We need the upper shell of a small quadcopter: it covers the electronics, closes the hollow arms and bears the propeller guard. Millimetres from the aircraft's centre on the floor, z up, nose −y.

- Lower shell: seam z 30; screws 1.7 at (±21.3, 0) and diagonal radius 55.5 (seats z 27.4), 1.4 at radius 82.7 (seats z 28.2); pegs 1.8 at (±12.5, −37.5); hooks every 45°, radius 128.85 to 129.75, 6.2 wide, 0.7 barb outward at z 31.4.
- Foam tube: 17.5 across, radius 118.75, z 30.
- Board: top z 30.8, clamped at (±21.3, 0); nose held down at (10.4, −29.6), beside the battery plug.
- Battery roof: held down at (±13.9, −23.2), z 28.6.
- Motors: 18 rotating bells at (±49, ±49); propeller blades above z 42.5.
- Button: 9.2 across at (0, −10.8); ears 11.6 x 2.4, z 42.5.
- Guard: 1.8 pegs at diagonal radius 112.3, seat z 38.6; feet (109.7, 6) each quarter turn, z 31.4, held by 1.7 screws from below; centre post z 50.1.

100,000 yearly; palm load 10 N.

A dome 54 mm across and 20 mm high puts its top at z 50, just under the guard's centre post, so a push on the middle of the guard lands on the shell. I mould it in polypropylene with 0.8 mm walls, because knocks at the rim must bend it and not crack it. The sprue stands on the dome. Four arms with 1.2 mm crowns carry the melt out from there. It reaches the rim by four spokes, past the 0.8 mm walls round the motors, and by four rods that start from a hoop between the arms; their crowns are 1.2 mm too.

Openings of 19.6 mm leave 0.8 mm round each motor bell. At the rim, half-straps arch over the foam and end in slotted tabs. A slot of 2.1 mm takes the hook's 1.6 mm head, and the barb then catches on the bar outside the slot.

Inside, posts hang from the roof to clamp the board and hold the battery's roof down. A sleeve guides the button, with flared slots that turn its ears into line.

The part in FreeCAD (millimetres):

```python
"""Upper frame."""

import math
import FreeCAD as App
import Part
from FreeCAD import Vector

SEAM = 30  # height at which the two frames meet
WALL = 1  # thickness of the button's ears
FRAME_WALL = 0.8  # PP frames
LEADER = 1.5  # the crowns of arms, spokes and rods are so many walls thick, and lead the melt to the rim
PLAY, STACK = 0.2, 0.4  # clearance between two moulded pieces, and across a stack of them
DIAGONALS = (225, 315, 45, 135)  # front left, front right, rear right, rear left
AXES = (0, 90, 180, 270)
MOTOR_XY = 49
MOTOR_R = MOTOR_XY * math.sqrt(2)
PILOT = 1.35
CLEAR = 1.9
BOSS_D = 3.4
SMALL_PILOT = 1.1
SMALL_BOSS_D = 3
FOAM_R, FOAM_D = 118.75, 17.5
HOOP_R, HOOP_H, HOOP_LEAN = 112.2, 6.4, 0.4
STRAP_R = FOAM_D / 2 + 0.2  # outside of a strap, about the foam's centre line
STRAP_W, STRAP_NECK = 15, 8.4
CLIPS = 8
TAB_R, TAB_W, TAB_T, SLOT_T = 131, 8.8, 1.2, 2.1
HOOK_R = 128.85
HOOK_W = 6.2
HOOK_T = 0.9
DOME_R = 27
DOME_H = 20
BODY_W, NOSE_Y, TAIL_Y, BODY_CORNER, BODY_DRAFT = 34.2, -42.5, 33, 2.5, 2.5
DECK_H, DECK_CHAMFER = 8.5, 1.5
BAY_Z = 7.8
ARROW_Y, ARROW_W, ARROW_L = -28.5, 9.5, 8.5
TAIL_VENT_XS, TAIL_VENT_W, TAIL_VENT_H = (-10.5, -3.5, 3.5, 10.5), 4, 4.5
ARM_W, ARM_UP = 9, 4
POD_R, POD_UP = 11, 4.4
SPOKE_W, SPOKE_H, COLLAR_W, COLLAR_H, COLLAR_L = 5, 2.6, 6.6, 3.3, 5.5
INNER_HOOP_R, ROD_W, ROD_H, NODE_D = 56.5, 3.4, 2.2, 6
ARM_SCREW_R, ARM_SEAT_Z, COLLAR_SCREW_R, COLLAR_SEAT_Z = 55.5, 27.4, 82.7, 28.2  # a screw on each side of a pod closes the arm
SIDE_SCREWS = [(-21.3, 0), (21.3, 0)]
NOSE_PEGS = [(-12.5, -37.5), (12.5, -37.5)]  # over the camera, where no driver reaches
CAGE_SCREW_AT = (109.7, 6)
CAGE_FOOT_Z = 31.4
PEG_R, PEG_D, PEG_L, PEG_SEAT_Z = 112.3, 1.8, 3, 38.6
BELL_D = 18
PACK_H = 19
PACK_Z = BAY_Z + FRAME_WALL
ROOF_Z = PACK_Z + PACK_H + PLAY
ROOF_PEGS = [(-13.9, -23.2), (13.9, -23.2)]
BOARD_T = 0.8
BOARD_TOP, BOARD_CLAMP_W, BOARD_NOSE_POST = SEAM + BOARD_T, 5.4, (10.4, -29.6)
BUTTON_Y = -10.8
BUTTON_D = 9.2
BUTTON_EAR_Z = 42.5
BUTTON_EAR_W = 2.4
ORIGIN, Z_AXIS = Vector(0, 0, 0), Vector(0, 0, 1)


def polar(r, angle):
    return r * math.cos(math.radians(angle)), r * math.sin(math.radians(angle))


def lean(height, angle):
    return abs(height) * math.tan(math.radians(angle))


def polygon(points):
    return Part.Face(Part.makePolygon(points + points[:1]))


def rounded(points, radii):
    """A polygon with a radius, or 0, for each of its corners."""
    corners = []
    for i, (p, r) in enumerate(zip(points, radii)):
        a = (points[i - 1] - p).normalize()
        b = (points[(i + 1) % len(points)] - p).normalize()
        half = a.getAngle(b) / 2
        reach = r / math.tan(half)
        middle = p + (a + b).normalize() * (r / math.sin(half) - r)
        corners.append((p + a * reach, middle, p + b * reach))
    edges = []
    for i, (start, middle, end) in enumerate(corners):
        edges.append(Part.LineSegment(corners[i - 1][2], start).toShape())
        if radii[i]:
            edges.append(Part.Arc(start, middle, end).toShape())
    return Part.Face(Part.Wire(edges))


def around(shape, angles):
    """Copies of a shape, turned about z."""
    return [shape.rotated(ORIGIN, Z_AXIS, a) for a in angles]


def post(d, z0, z1, places, draft=0.75):
    """Round posts or holes, d across at z0, that narrow toward z1 (and widen, if the draft is negative)."""
    radii = (d / 2, d / 2 - lean(z1 - z0, draft))[:: 1 if z1 > z0 else -1]
    posts = []
    for x, y in places:
        base = Vector(x, y, min(z0, z1))
        if draft:
            posts.append(Part.makeCone(*radii, abs(z1 - z0), base))
        else:
            posts.append(Part.makeCylinder(d / 2, abs(z1 - z0), base))
    return posts


def block(width, length, z0, z1, places, draft=0.75):
    """Ribs, width x length at z0, that narrow toward z1."""
    blocks = []
    for x, y in places:
        wires = []
        for z, inward in ((z0, 0), (z1, lean(z1 - z0, draft))):
            w, h = width / 2 - inward, length / 2 - inward
            corners = [Vector(x - w, y - h, z), Vector(x + w, y - h, z), Vector(x + w, y + h, z), Vector(x - w, y + h, z)]
            wires.append(Part.makePolygon(corners + corners[:1]))
        blocks.append(Part.makeLoft(wires, True, True))
    return blocks


def turned(section, start=0, angle=360):
    """A section in the XZ plane, turned about z from the start angle."""
    return section.rotated(ORIGIN, Z_AXIS, start).revolve(ORIGIN, Z_AXIS, angle)


def across(points, width):
    """A polygon of (y, z), drawn out along x."""
    return polygon([Vector(-width / 2, y, z) for y, z in points]).extrude(Vector(width, 0, 0))


def channel(width, height, corner, inset):
    """Section of an arm or spoke, open toward the seam."""
    half, high, back = width / 2 - inset, height - LEADER * inset, -0.5 * bool(inset)
    points = [(-half + lean(1, 4) * back, back), (half - lean(1, 4) * back, back), (half - lean(high, 4), high), (lean(high, 4) - half, high)]
    return rounded([Vector(0, x, SEAM + z) for x, z in points], [0, 0, corner - inset, corner - inset])


def beam(section, r0, r1):
    return section.translated(Vector(r0, 0, 0)).extrude(Vector(r1 - r0, 0, 0))


def deck_house(inset):
    """The body under the deck: drafted sides, round corners and a chamfer along the top."""
    corner, high, edge = BODY_CORNER - inset, DECK_H - inset, DECK_CHAMFER - 0.6 * inset
    half_w, half_l = BODY_W / 2 - BODY_CORNER, (TAIL_Y - NOSE_Y) / 2 - BODY_CORNER  # to the centres of the corners
    knee = high - edge * math.cos(math.radians(BODY_DRAFT))
    side = [(corner, SEAM), (corner - lean(knee, BODY_DRAFT), SEAM + knee), (corner - lean(high, BODY_DRAFT) - edge, SEAM + high)]
    lengthwise = across([(half_l + s, z) for s, z in side] + [(-half_l - s, z) for s, z in side[::-1]], 2 * half_w)
    sideways = polygon([Vector(half_w + s, -half_l, z) for s, z in side] + [Vector(-half_w - s, -half_l, z) for s, z in side[::-1]])
    sideways = sideways.extrude(Vector(0, 2 * half_l, 0))
    quarter = turned(polygon([Vector(0, 0, SEAM)] + [Vector(s, 0, z) for s, z in side] + [Vector(0, 0, SEAM + high)]), 0, 90)
    places = ((half_w, half_l), (-half_w, half_l), (-half_w, -half_l), (half_w, -half_l))
    corners = [q.translated(Vector(x, y, 0)) for q, (x, y) in zip(around(quarter, AXES), places)]
    house = lengthwise.multiFuse([sideways] + corners).removeSplitter()
    return house.translated(Vector(0, (NOSE_Y + TAIL_Y) / 2, 0))


def dome(inset):
    """Its profile is a quarter of a four-centre oval: a side arc and a crown arc."""
    chord = math.hypot(DOME_R, DOME_H)
    side, turn = chord * (chord - DOME_R + DOME_H) / (2 * DOME_R), math.degrees(math.atan2(DOME_R, DOME_H))
    flank = Vector(0, DOME_R - side, SEAM)
    crown = Vector(0, 0, SEAM - lean(DOME_R - side, turn))
    crown_r = SEAM + DOME_H - crown.z
    foot, top, middle = Vector(0, DOME_R - inset, SEAM), Vector(0, 0, SEAM + DOME_H - inset), Vector(0, 0, SEAM)
    knee = flank + Vector(0, *polar(side - inset, turn))
    profile = Part.Wire([
        Part.Arc(foot, flank + Vector(0, *polar(side - inset, turn / 2)), knee).toShape(),
        Part.Arc(knee, crown + Vector(0, *polar(crown_r - inset, (turn + 90) / 2)), top).toShape(),
        Part.LineSegment(top, middle).toShape(),
        Part.LineSegment(middle, foot).toShape(),
    ])
    return Part.Face(profile).revolve(ORIGIN, Z_AXIS, 360)


def arm(inset):
    """Half of an arm along +x, with its motor pod and the spoke that runs on to the hoop."""
    spoke_end = HOOP_R + (HOOP_LEAN + 0.1 if not inset else -inset / 4)
    pod = post(2 * (POD_R - inset), SEAM, SEAM + POD_UP - inset, [(MOTOR_R, 0)], 3)[0]
    collar = channel(COLLAR_W, COLLAR_H, 2.4, inset)
    return pod.multiFuse([
        beam(channel(ARM_W, ARM_UP, 2.2, inset), DOME_R - 7, MOTOR_R - 6),
        beam(channel(SPOKE_W, SPOKE_H, 2, inset), MOTOR_R + 8, spoke_end - 1),
        beam(collar, MOTOR_R + 7, MOTOR_R + POD_R + COLLAR_L - inset),
        beam(collar, HOOP_R - COLLAR_L - 1 + inset, spoke_end),
    ])


def hoop_side(offset):
    """All that lies outside a cone, offset from the hoop's inner face."""
    r, high = HOOP_R + offset, 2 * HOOP_H
    return polygon([Vector(r, 0, SEAM), Vector(TAB_R, 0, SEAM), Vector(TAB_R, 0, SEAM + high), Vector(r + 2 * HOOP_LEAN, 0, SEAM + high)])


def hoop():
    r, top = HOOP_R, SEAM + HOOP_H
    points = [(r, SEAM), (r + FRAME_WALL, SEAM), (r + FRAME_WALL + HOOP_LEAN, top), (r + HOOP_LEAN, top)]
    return turned(polygon([Vector(x, 0, z) for x, z in points]), 45)


def strap():
    """Half of a clip: it arches from the hoop over the foam and widens toward the seam."""
    neck, tip = FOAM_R - 2, FOAM_R + STRAP_R + 0.2
    narrow, wide, z = STRAP_NECK / 2, STRAP_W / 2 + 0.3, SEAM - FOAM_D
    bend = math.atan2(wide - narrow, tip - neck)  # half the turn of the flared sides
    flare_r = math.hypot(tip - neck, wide - narrow) / (2 * math.sin(bend))
    mid_x, mid_y = neck + flare_r * math.sin(bend), narrow + flare_r * (1 - math.cos(bend))
    plan = Part.Face(Part.Wire([
        Part.LineSegment(Vector(tip, -wide, z), Vector(tip, wide, z)).toShape(),
        Part.Arc(Vector(tip, wide, z), Vector(mid_x, mid_y, z), Vector(neck, narrow, z)).toShape(),
        Part.LineSegment(Vector(neck, narrow, z), Vector(HOOP_R - 1, narrow, z)).toShape(),
        Part.LineSegment(Vector(HOOP_R - 1, narrow, z), Vector(HOOP_R - 1, -narrow, z)).toShape(),
        Part.LineSegment(Vector(HOOP_R - 1, -narrow, z), Vector(neck, -narrow, z)).toShape(),
        Part.Arc(Vector(neck, -narrow, z), Vector(mid_x, -mid_y, z), Vector(tip, -wide, z)).toShape(),
    ]))
    (a, b, c), (d, e, f) = [
        (Vector(FOAM_R + r, 0, SEAM), Vector(FOAM_R, 0, SEAM + r), Vector(FOAM_R - r, 0, SEAM))
        for r in (STRAP_R, STRAP_R - FRAME_WALL)
    ]
    arch = Part.Face(Part.Wire([
        Part.Arc(a, b, c).toShape(),
        Part.LineSegment(c, f).toShape(),
        Part.Arc(f, e, d).toShape(),
        Part.LineSegment(d, a).toShape(),
    ]))
    section = arch.common(hoop_side(FRAME_WALL / 4)).Faces[0]
    return turned(section, -10, 20).common(plan.extrude(Vector(0, 0, 2 * FOAM_D)))


def tab():
    """A slotted tab."""
    root = FOAM_R + STRAP_R - FRAME_WALL / 2
    points = [(root, -TAB_W / 2), (TAB_R, -TAB_W / 2), (TAB_R, TAB_W / 2), (root, TAB_W / 2)]
    plate = rounded([Vector(x, y, SEAM) for x, y in points], [0.8] * 4).extrude(Vector(0, 0, TAB_T))
    slot_w = HOOK_W + 2 * PLAY
    return plate.cut(Part.makeBox(SLOT_T, slot_w, TAB_T, Vector(HOOK_R + HOOK_T + 0.1 - SLOT_T, -slot_w / 2, SEAM)))


def upper_body(inset=0):
    parts = [dome(inset)] + around(arm(inset), DIAGONALS)
    rod = channel(ROD_W, ROD_H, 1.3, inset).rotated(ORIGIN, Z_AXIS, -90)
    parts.append(turned(rod.translated(Vector(INNER_HOOP_R, 0, 0))))
    parts += around(beam(channel(ROD_W, ROD_H - 0.1, 1.3, inset), INNER_HOOP_R, HOOP_R + HOOP_LEAN + 0.1 - 2.5 * inset), AXES)
    for x in (INNER_HOOP_R, -CAGE_SCREW_AT[0]):  # at both ends of the rods
        node = post(NODE_D - 2 * inset, SEAM, SEAM + ROD_H + 0.2 - LEADER * inset, [(x, 0)], 4)[0]
        top = [e for e in node.Edges if e.BoundBox.ZMin > SEAM + 0.5]
        parts += around(node.makeFillet(1.6 - inset, top), AXES)
    return deck_house(inset).multiFuse(parts).removeSplitter()


def on_arms(along, side=0, angles=DIAGONALS):
    """The same place on each of the four arms, or rods."""
    return [(polar(along, a)[0] + polar(side, a + 90)[0], polar(along, a)[1] + polar(side, a + 90)[1]) for a in angles]


ARM_SCREWS, COLLAR_SCREWS = on_arms(ARM_SCREW_R), on_arms(COLLAR_SCREW_R)
CAGE_SCREWS = on_arms(*CAGE_SCREW_AT, AXES)


def tail_vents():  # air passes between these, the arrow and slots in the lower shell
    z0, z1 = SEAM - 0.5, SEAM + TAIL_VENT_H
    low, high = TAIL_VENT_W / 2, TAIL_VENT_W / 2 - lean(z1 - z0, 3)
    vents = []
    for x in TAIL_VENT_XS:
        points = [(x - low, z0), (x + low, z0), (x + high, z1), (x - high, z1)]
        vents.append(polygon([Vector(px, TAIL_Y - 2, pz) for px, pz in points]).extrude(Vector(0, 4, 0)))
    return vents


def peg_holes():
    return post(PEG_D + 0.15, PEG_SEAT_Z + 1, PEG_SEAT_Z - PEG_L - 0.4, on_arms(PEG_R), 0.5)


def screw_ears(z_end):
    """Pads on a hoop, from the end of each rod to a screw of the cage."""
    (x, y), half = CAGE_SCREW_AT, BOSS_D / 2 + 0.6
    points = [(x - half, -half), (HOOP_R + 0.25, -half), (HOOP_R + 0.25, y + half), (x - half, y + half)]
    pad = rounded([Vector(px, py, SEAM) for px, py in points], [half - 0.2, 0, 0, half - 0.2])
    return around(pad.extrude(Vector(0, 0, z_end - SEAM)), AXES)


def make_upper_frame():
    wall, roof, deck = FRAME_WALL, SEAM + DOME_H, SEAM + DECK_H - FRAME_WALL / 2
    button, sleeve_z = [(0, BUTTON_Y)], BUTTON_EAR_Z - 1
    slot, slot_top = BUTTON_EAR_W / 2 + PLAY, BUTTON_EAR_Z + WALL + STACK

    # all that hangs from the roof
    fittings = post(BOSS_D, BOARD_TOP, roof, SIDE_SCREWS, -0.75)
    for size in ((BOARD_CLAMP_W, wall), (wall, BOARD_CLAMP_W)):  # ribs that clamp the board round its holes
        fittings += block(*size, BOARD_TOP, roof, SIDE_SCREWS, -0.5)
    fittings += post(PEG_D + 2 * wall + 0.3, SEAM, roof, NOSE_PEGS, -0.75)
    sleeve = post(BUTTON_D + 2 * PLAY + 2 * wall, sleeve_z, roof, button, -0.75)[0]
    flare = [(slot + 1, sleeve_z - 0.5), (slot, BUTTON_EAR_Z), (slot, slot_top)]  # the flared slots turn the button's ears into line
    fittings.append(sleeve.cut(across([(BUTTON_Y + y, z) for y, z in flare + [(-y, z) for y, z in flare[::-1]]], 3 * BUTTON_D)))
    fittings = fittings[0].multiFuse(fittings[1:]).common(upper_body(wall / 2))

    clip_angles = [i * 360 / CLIPS for i in range(CLIPS)]
    rim = [hoop()] + around(strap(), clip_angles) + around(tab(), clip_angles)

    arrow_z = SEAM + DECK_H - 2 * wall
    arrow = rounded([Vector(-ARROW_W / 2, ARROW_Y, arrow_z), Vector(0, ARROW_Y - ARROW_L, arrow_z), Vector(ARROW_W / 2, ARROW_Y, arrow_z)], [0.5] * 3)

    frame = upper_body().multiFuse(screw_ears(CAGE_FOOT_Z))
    frame = frame.cut(upper_body(wall))
    socket = post(PEG_D + 2 * wall + 0.3, SEAM + COLLAR_H - wall / 2, PEG_SEAT_Z, [(-PEG_R, 0)])[0]
    frame = frame.multiFuse(
        [fittings] + rim
        + around(socket, DIAGONALS)  # sockets of the cage's pegs
        + post(BOSS_D, ARM_SEAT_Z, SEAM + ARM_UP - wall / 2, ARM_SCREWS, -0.5)  # these two bosses close each arm
        + post(SMALL_BOSS_D - 0.1, COLLAR_SEAT_Z, SEAM + COLLAR_H - wall, COLLAR_SCREWS, -0.5)
        + post(PEG_D, ROOF_Z + wall + 0.05, deck, ROOF_PEGS, -0.75)  # these keep the bay's roof down
        + post(PEG_D, BOARD_TOP + 0.05, deck, [BOARD_NOSE_POST], -0.75)  # keeps the board's nose and the battery plug down
    ).removeSplitter()
    frame = frame.cut(
        post(BELL_D + 1.6, SEAM + 1, SEAM + 2 * POD_UP, on_arms(MOTOR_R), 0)
        + post(BUTTON_D + 2 * PLAY, sleeve_z - 0.5, roof + 1, button, 0.5)
        + post(BUTTON_D + 2 * PLAY + 0.7, sleeve_z, sleeve_z + 1, button, 25)
        + post(CLEAR, SEAM, CAGE_FOOT_Z, CAGE_SCREWS, 0)
        + peg_holes()
        + tail_vents()
        + post(PILOT, SEAM, SEAM + 10, SIDE_SCREWS, 0.5)
        + post(PILOT, ARM_SEAT_Z, SEAM + ARM_UP - wall, ARM_SCREWS, 0)
        + post(SMALL_PILOT, COLLAR_SEAT_Z, SEAM + COLLAR_H - wall - 0.1, COLLAR_SCREWS, 0)
        + post(PEG_D + PLAY, SEAM, deck - 0.5, NOSE_PEGS, 0.5)
        + [arrow.extrude(Vector(0, 0, 3 * wall))]
    )
    return frame.removeSplitter()


result = make_upper_frame()
Part.show(result)
```
